A latch cam in a wafer pod's door must stay at whichever end of its quarter turn the key leaves it. This spring throws it over centre and holds it there.

- Datum: a fixed 4 mm post on the door's floor. The cam's axis is 79 mm to the right of it.
- Cam end: a 4 mm crank pin, 17.5 mm from the cam's axis on the side toward the post. It swings from 45° below the line between post and axis to 45° above.
- Holding torque at either end: about 25 N mm, small beside the key's 1.7 N m.
- Depth: 7.3 mm between the floor and the turning cam disc.
- Room: latch arms leave 25 mm above and below the post's height, as far as 62 mm to its right. A boss 8 mm across stands 22 mm to the right of the post and 16.5 below it. Round the cam's axis a ring 26.4 mm across stands 3 mm high on the floor.
- Use at 20 to 25 °C, washing at 60 °C, traces of HF and chlorine, no grease.
- 60,000 a year.

Between post and crank pin the distance is 67.8 mm at both ends of the turn, but only 79 - 17.5 = 61.5 mm half way. A compression spring between them therefore pushes the cam away from the middle.

I mould it 2 mm longer than it sits, so it still pushes at the stops. There its line passes 14.4 mm from the cam's axis, so 25 N mm takes 25/14.4 = 1.7 N.

Half way it is shortened by 8.3 mm, about four times as much, and pushes with some 7 N. A straight strip would buckle, so this one runs in four deep arcs, each 11.5 mm high, and flexes along its whole length. At a crest the stress is about 7.2 x 11.5/(6.9 x 1.43²/6) = 35 MPa, which PEEK bears repeatedly; it also resists the wash and the acid traces.

The strip is 1.5 mm thick and 6.9 mm deep, with 0.2 mm of play to floor and disc. The first and third arcs bow downward, one on each side of the boss, and the second bows away from it. Injection moulding makes the strip and both eyes, bored 4.2 mm, in one shot.

The model, in build123d:

```python
"""Cam spring. x points out of the door, y to the right and z up; the fixed post's axis is at y = 50, z = 0, and the door's floor at x = 153."""

from functools import cache
from math import cos, radians, sin
from build123d import *

PLAY = 0.2    # running clearance a side
FACE = 166
KEY_Y = 129
KEY_TURN = 90
DOOR_T = 2.5
DOOR_BACK = 150.5
FLOOR, LID = DOOR_BACK + DOOR_T, FACE - DOOR_T
POST_D = 4
CAM_X = 160.3
CRANK_R = 17.5
ANCHOR_Y = 50
SPRING_T = 1.5
SPRING_BOW = 11.5
SPRING_WAVES = 4
SPRING_PRELOAD = 2
CRANK = (-CRANK_R * cos(radians(KEY_TURN / 2)), -CRANK_R * sin(radians(KEY_TURN / 2)))


def spring_line():
    """The arcs along the middle of the cam spring, from the housing's post to the cam's crank, and its two eyes."""
    anchor, crank = Vector(ANCHOR_Y, 0), Vector(KEY_Y + CRANK[0], CRANK[1])
    way = (crank - anchor).normalized()
    anchor, crank = anchor - way * SPRING_PRELOAD / 2, crank + way * SPRING_PRELOAD / 2    # moulded longer than it sits
    bow, start, step = Vector(way.Y, -way.X) * SPRING_BOW, anchor + way * 3, way * ((crank - anchor).length - 6) / SPRING_WAVES
    return [(start + step * k, start + step * (k + 0.5) + bow * (-1) ** k, start + step * (k + 1)) for k in range(SPRING_WAVES)], anchor, crank


@cache
def make_cam_spring():
    """A waved spring that throws the cam over centre and holds it on either stop."""
    waves, *eyes = spring_line()
    with BuildPart() as part:
        with BuildSketch(Plane.YZ.offset(FLOOR + PLAY)):
            with BuildLine():
                for wave in waves:
                    ThreePointArc(*wave)
                offset(amount=SPRING_T / 2)
            make_face()
        with BuildSketch(Plane.YZ.offset(FLOOR + PLAY)):
            with Locations(*eyes):
                Circle(POST_D / 2 + 1.4)
        extrude(amount=CAM_X - FLOOR - 2 * PLAY, taper=0.6)
        with BuildSketch(Plane.YZ.offset(FLOOR)):
            with Locations(*eyes):
                Circle(POST_D / 2 + 0.1)
        extrude(amount=LID - FLOOR, mode=Mode.SUBTRACT)
    return part.part


result = make_cam_spring()
```
